Closes the opening in a robot's front sheet, round the camera and the charging mouth.

- Datum: floor under the robot's middle; x forward, y across, z up, mm.
- Fixed behind the front sheet, whose inner face is x 289.5. Its opening is a trapezoid, y ±56 at z 144 and ±99 at z 47, corners R8, with a notch at y ±41 down to z 44 for the charging mouth.
- M3 screws come from outside at (±59, 148) and (±101, 51). Nobody can hold a nut behind.
- Camera: lenses within y ±27, z 120 ± 7; its bezel is 96 × 33, with screw heads to x 287.
- Charging mouth: 82 × 48, centre z 68, face at x 287.
- Sheet and panel are lowered together over camera and mouth. Frame stops reach x 288.5 below z 43, at y 0 ± 30 and ±67.5.
- Knocks by hand; dry rooms. 200 a year.

Between the front sheet at x 289.5 and the camera's screw heads at 287 there are 2.5 mm. A flat 1.5 mm sheet fits and leaves 1 mm to slide past, so the panel is laser-cut DC01 with no bends, powder-coated.

It follows the trapezoid 2.5 mm larger all round, which hides the edge. A round ear at each screw takes a pressed-in M3 nut, so the screws go in from outside with one tool.

The charging cut-out is 82 mm wide and open at the bottom. A bar across it would strike the middle frame stop, which stands 0.5 mm ahead of the panel's rear face. The side legs end at z 44.5, just above the two outer stops.

The camera window is 92 × 29 mm with R10 ends. It clears the lenses, while the bezel behind fills it to the edge. Four upright slots, 11 × 4 mm, flank the mouth.

The model, in build123d:

```python
"""Front panel."""

from build123d import *

SIDES = (1, -1)  # left, right


def grid(x, y, dx, dy):
    return [(x + i * dx / 2, y + k * dy / 2) for i in SIDES for k in SIDES]


CLINCH = {3: (4.2, 6.3, 1.5), 4: (5.4, 7.9, 2)}  # hole, body, height
HOOD_L = 582
SHEET = 1.5
FRONT_X = HOOD_L / 2
IN_X = FRONT_X - SHEET
TRAPEZOID = [(99, 47), (56, 144), (-56, 144), (-99, 47)]
TRAPEZOID_R, PANEL_LAP = 8, 2.5
PANEL_SCREWS = [(s * y, z) for y, z in ((59, 148), (101, 51)) for s in SIDES]
PANEL_SLOTS, PANEL_SLOT = grid(0, 78, 127, 38), (11, 4)
CAMERA_Z, WINDOW_W, WINDOW_H, WINDOW_R = 120, 92, 29, 10
DOCK_W, DOCK_H, DOCK_Z = 82, 48, 68


def across(x):
    """A plane across the robot: its sketches are drawn in (y, z)."""
    return Plane.YZ.offset(x)


def circles(points, d, mode=Mode.SUBTRACT):
    with Locations(*points):
        Circle(d / 2, mode=mode)


def window(x0, y0, x1, y1, r=0, mode=Mode.SUBTRACT):
    with Locations(((x0 + x1) / 2, (y0 + y1) / 2)):
        if r:
            RectangleRounded(abs(x1 - x0), abs(y1 - y0), r, mode=mode)
        else:
            Rectangle(abs(x1 - x0), abs(y1 - y0), mode=mode)


def rounded(points, r):
    with BuildSketch() as shape:
        Polygon(*points, align=None)
        fillet(shape.vertices(), r)
    return shape.sketch


with BuildPart() as panel:
    with BuildSketch(across(IN_X - SHEET)):
        add(rounded(TRAPEZOID, TRAPEZOID_R))
        offset(amount=PANEL_LAP)
        circles(PANEL_SCREWS, 11, Mode.ADD)
        window(-DOCK_W / 2, 0, DOCK_W / 2, DOCK_Z + DOCK_H / 2, 1)
        with Locations((0, CAMERA_Z)):
            RectangleRounded(WINDOW_W, WINDOW_H, WINDOW_R, mode=Mode.SUBTRACT)
        with Locations(*PANEL_SLOTS):
            SlotOverall(*PANEL_SLOT, rotation=90, mode=Mode.SUBTRACT)
        circles(PANEL_SCREWS, CLINCH[3][0])
    extrude(amount=SHEET)

result = panel.part
```
